The camera on a robot's mast hangs beside an upright neck. To keep the camera over the pan axis, the neck has to stand off to one side, and this part carries it there.

With the pan axis as origin, x rearward and y right: the spindle's flange below is 66 mm across, with four M5 threads on 54 mm at 45°. Leads come up through its 10 mm bore and need a soft bung about 20 mm across. The neck with its cover fills x −40 to 22 and y 43 to 95. Its foot has M5 threads at x −31 and 13, y 54 and 80.

When it tilts, the camera sweeps down to 27 mm above your top face. Neck and camera weigh 3 kg. Allow for a knock of 100 N, 250 mm up. Outdoors, 60 a year.

Both joints are flat and face each other across one level, so a plate does the job. The knock sizes it: 100 N × 0.25 m = 25 N m, bending a strip 62 mm wide, the width of the neck. At 6 mm the stress is 25,000 / (62 × 6² / 6) = 67 MPa, which suits 6061-T6 aluminium.

The outline wraps a circle of 36 mm radius round the spindle's flange and the rectangle under neck and cover. Straight tangents join the two, so there is no notch where the bending is highest.

The neck is screwed on from below. Its four M5 heads are countersunk and take 2.9 mm of the thickness. The spindle's four screws go in from above, where a plain M5 head of 5 mm is well below the camera's sweep. So the whole head comes off from the top.

A 20 mm hole takes the bung. The plate is laser-cut, drilled and painted.

CAD program (CadQuery, mm):

```python
"""Pan plate."""

import math
import cadquery as cq

PAN_PLATE_T = 6
NECK = (62, 170, 49)
NECK_AT = (-9, 43)
CLEARANCE = {3: 3.4, 4: 4.5, 5: 5.5, 6: 6.6, 8: 9, 10: 11}  # ISO 273 medium
SUNK_HEAD = 2.24  # ISO 10642 head, in screw diameters


def polar(r, angle):
    return r * math.cos(math.radians(angle)), r * math.sin(math.radians(angle))


def on_wheel(wheel, heading):
    x, y = polar(wheel[2], heading - 90)
    return wheel[0] + x, wheel[1] + y


def belt_outline(wheels):
    """The outline of a belt that is laid round the wheels (x, y, r)."""
    heads = [
        math.degrees(math.atan2(b[1] - a[1], b[0] - a[0]) + math.asin((a[2] - b[2]) / math.dist(a[:2], b[:2])))
        for a, b in zip(wheels, wheels[1:] + wheels[:1])
    ]
    outline = cq.Workplane("XY").moveTo(*on_wheel(wheels[0], heads[0]))
    for b, heading, after in zip(wheels[1:] + wheels[:1], heads, heads[1:] + heads[:1]):
        wrap = (after - heading) % 360
        outline = outline.lineTo(*on_wheel(b, heading)).threePointArc(
            on_wheel(b, heading + wrap / 2), on_wheel(b, heading + wrap)
        )
    return outline.close()


PAN_BOLT_CIRCLE = 54
PAN_WAY_R = 5
NECK_BOLTS = (44, 26)  # across and from the camera's side
NECK_BOLTS_AT = (NECK_AT[0], NECK_AT[1] + 24)
PAN_PLATE_LOBES = [
    (0, 0, 36),
    (NECK_AT[0] + NECK[0] / 2 - 3, NECK_AT[1] + NECK[2], 3),
    (NECK_AT[0] - NECK[0] / 2 + 3, NECK_AT[1] + NECK[2], 3),
    (NECK_AT[0] - NECK[0] / 2 + 3, NECK_AT[1], 3),
]

plate = belt_outline(PAN_PLATE_LOBES).extrude(PAN_PLATE_T)
plate = plate.faces(">Z").workplane(origin=(0, 0, PAN_PLATE_T)).hole(4 * PAN_WAY_R)
plate = (
    plate.faces(">Z")
    .workplane(origin=(0, 0, PAN_PLATE_T))
    .polarArray(PAN_BOLT_CIRCLE / 2, 45, 360, 4)
    .hole(CLEARANCE[5])
)
plate = (
    plate.faces("<Z")
    .workplane(origin=(*NECK_BOLTS_AT, 0))
    .rarray(*NECK_BOLTS, 2, 2)
    .cskHole(CLEARANCE[5], SUNK_HEAD * 5, 90)
)

result = plate
```
